A lifting seat stands on four upright lead screws, and each screw needs a seat for its two bearings in a 4 mm frame plate. Heights count from the plate's underside. The plate has a 28.3 mm hole and three M4 screws from below on a 38 mm circle. A ball bearing of 10 x 22 x 6 mm sits flush with the underside and steadies the screw against a belt that pulls sideways with about 200 N. Above it, a thrust bearing of 10 x 24 x 9 mm must end at 24 mm, where the screw's shoulder rests. The seat carries 785 N; allow half of it on one screw when the load stands off centre. Yearly need: 8,000, for indoor use.

Both bearings must share one axis with the hole in the plate, which makes this a lathe part. I turn it from 6061-T6 bar. The 28 mm spigot and the 22 M7 bearing seat are cut in one chucking, so they run true to each other; the thrust pocket follows in a second.

The ball bearing goes in from below, 6 mm deep, against a shoulder left by a 19 mm relief, so that only its outer ring touches. The relief ends at 8 mm, and from there up the bore is 16 mm. The thrust bearing lies in a 24.4 mm pocket whose floor is 15 mm up, so its top comes to 24 mm. The bearing stands 2 mm proud of the 22 mm high housing, and its turning washer runs clear.

The pocket's floor bears on a ring from 16 to 24 mm, 251 mm². Half the load, 393 N, gives 1.6 MPa on average. The balls run on a 17 mm circle, and the floor reaches 0.5 mm further in than that. With a plain 19 mm bore all the way up, the balls would run 1 mm inside the edge of the floor, and the lower washer would overhang just where they press on it. A 48 mm flange, 7 mm thick, spreads the thrust over the plate and holds the three M4 threads. Above it the body is only 30 mm across, which leaves 2.8 mm of wall round the pocket.

The part in build123d (millimetres):

```python
"""Bearing housing."""

from build123d import *

BEARING_PRESS = 0.01
PLATE_T = 4
RADIAL_D = 22
RADIAL_H = 6
THRUST_D = 24
HOUSING_D, HOUSING_FLANGE, HOUSING_FLANGE_T, HOUSING_SPIGOT, HOUSING_H, HOUSING_PCD = 30, 48, 7, 28, 22, 38
THRUST_SEAT, HOUSING_BORE = 15, 16  # the floor reaches in under the balls, which run on a 17 mm circle
RELIEF_D, RELIEF_H = 19, 2  # above the ball bearing, whose outer ring alone touches the shoulder


def turned(profile):
    """The solid that the (radius, z) outline sweeps about z."""
    with BuildSketch(Plane.XZ) as half:
        Polygon(*profile, align=None)
    return revolve(half.sketch, Axis.Z)


HOUSING_OUTSIDE = [(HOUSING_SPIGOT / 2 - 0.5, 0), (HOUSING_SPIGOT / 2, 0.5), (HOUSING_SPIGOT / 2, PLATE_T), (HOUSING_FLANGE / 2, PLATE_T),
                   (HOUSING_FLANGE / 2, PLATE_T + HOUSING_FLANGE_T), (HOUSING_D / 2, PLATE_T + HOUSING_FLANGE_T), (HOUSING_D / 2, HOUSING_H - 0.5), (HOUSING_D / 2 - 0.5, HOUSING_H)]
RADIAL_SEAT = [(RADIAL_D / 2 + 0.5, 0), ((RADIAL_D - BEARING_PRESS) / 2, 0.5), ((RADIAL_D - BEARING_PRESS) / 2, RADIAL_H), (RELIEF_D / 2, RADIAL_H),
               (RELIEF_D / 2, RADIAL_H + RELIEF_H), (HOUSING_BORE / 2, RADIAL_H + RELIEF_H)]  # 22 M7, then the relief
THRUST_POCKET = [(THRUST_D / 2 + 0.7, HOUSING_H), (THRUST_D / 2 + 0.2, HOUSING_H - 0.5), (THRUST_D / 2 + 0.2, THRUST_SEAT), (HOUSING_BORE / 2, THRUST_SEAT)]

with BuildPart() as housing:
    turned([*HOUSING_OUTSIDE, *THRUST_POCKET, *RADIAL_SEAT[::-1]])
    with PolarLocations(HOUSING_PCD / 2, 3, 90):
        Hole(2)

result = housing.part
```
